Wheel for the third gear of a miniature servo, which passes its torque to a pinion on the same axis.

- Driven by a hardened steel pinion: 11 teeth, module 0.3, 20 degrees, profile shift +0.4, centres 6.75 mm apart as moulded in plastic. Ratio 34:11.
- Carries a hardened pinion by its shank, 4.03 to 4.04 mm across, with stubs of teeth round it.
- Torque through that joint: up to 295 N mm with the motor stalled and no losses. It is the only drive between the two, so it may not slip.
- Height between the gear below and the lid above: 1.95 mm, including running clearance.
- Greased, about 260 rpm, reversing all the time.
- 50,000 a year.

The ratio fixes 34 teeth, and the driving pinion's shift asks for -0.4 here, to keep the centres at 6.75 mm. What remains to settle is the width, the strength and the grip on the shank.

At 295 N mm the teeth carry 295 / 5.1 = 58 N. With a face of 1.5 mm and a form factor of 0.30, low because the negative shift and the thinning make the teeth slim, the root sees at most about 430 MPa, in both directions. So it is 42CrMo4, hardened to 45 HRC. The 1.5 mm face also leaves running clearance within the 1.95 mm of height.

The bore is 4.00 to 4.02 mm, so every pair is 0.010 to 0.040 mm tight. A chamfer at one end starts the shank.

The wheel is a flat disc, turned, reamed and hobbed. Its teeth are thinned by 0.035 mm, because moulded centres vary and the mesh must not bind when they come out close.

The model, in CadQuery:

```python
"""Third wheel."""

import math
import cadquery as cq

PRESSURE_ANGLE = 20
SHIFT = 0.4
WHEEL_THINNING = 0.035  # the wheels carry most of the backlash that moulded centres need
WHEEL_3 = dict(module=0.3, count=34, shift=-SHIFT, thinning=WHEEL_THINNING, depth=2.25)


def tip_d(module, count, shift):
    return module * (count + 2 + 2 * shift)


TOOTH_CHAMFER = 0.1
WHEEL_3_W = 1.5
BORE_3 = 4.0


def polar(radius, angle):
    return radius * math.cos(angle), radius * math.sin(angle)


def gear_outline(module, count, shift, thinning, depth):
    """An involute wheel with a tooth on +x."""
    pitch_r = module * count / 2
    pressure = math.radians(PRESSURE_ANGLE)
    base_r, tip_r = pitch_r * math.cos(pressure), tip_d(module, count, shift) / 2
    root_r = tip_r - depth * module
    thickness = module * (math.pi / 2 + 2 * shift * math.tan(pressure)) - thinning

    def half_angle(r):
        roll = math.acos(min(base_r / r, 1))
        return thickness / (2 * pitch_r) + math.tan(pressure) - pressure - math.tan(roll) + roll

    radii = [base_r + (tip_r - base_r) * share for share in (0, 0.15, 0.4, 0.7, 1)]
    step = 2 * math.pi / count
    foot = half_angle(base_r)
    outline = cq.Workplane("XY").moveTo(*polar(root_r, -foot))
    for middle in (k * step for k in range(count)):
        rising = [polar(r, middle - half_angle(r)) for r in radii]
        falling = [polar(r, middle + half_angle(r)) for r in reversed(radii)]
        outline = (
            outline.lineTo(*rising[0])
            .spline(rising[1:], includeCurrent=True)
            .threePointArc(polar(tip_r, middle), falling[0])
            .spline(falling[1:], includeCurrent=True)
            .lineTo(*polar(root_r, middle + foot))
            .threePointArc(polar(root_r, middle + step / 2), polar(root_r, middle + step - foot))
        )
    return outline.close()


teeth = WHEEL_3
width = WHEEL_3_W
bore = BORE_3

wheel = (
    gear_outline(**teeth)
    .extrude(width)
    .faces(">Z")
    .workplane(origin=(0, 0, width))
    .cskHole(bore, bore + 2 * TOOTH_CHAMFER, 90)
)

result = wheel
```
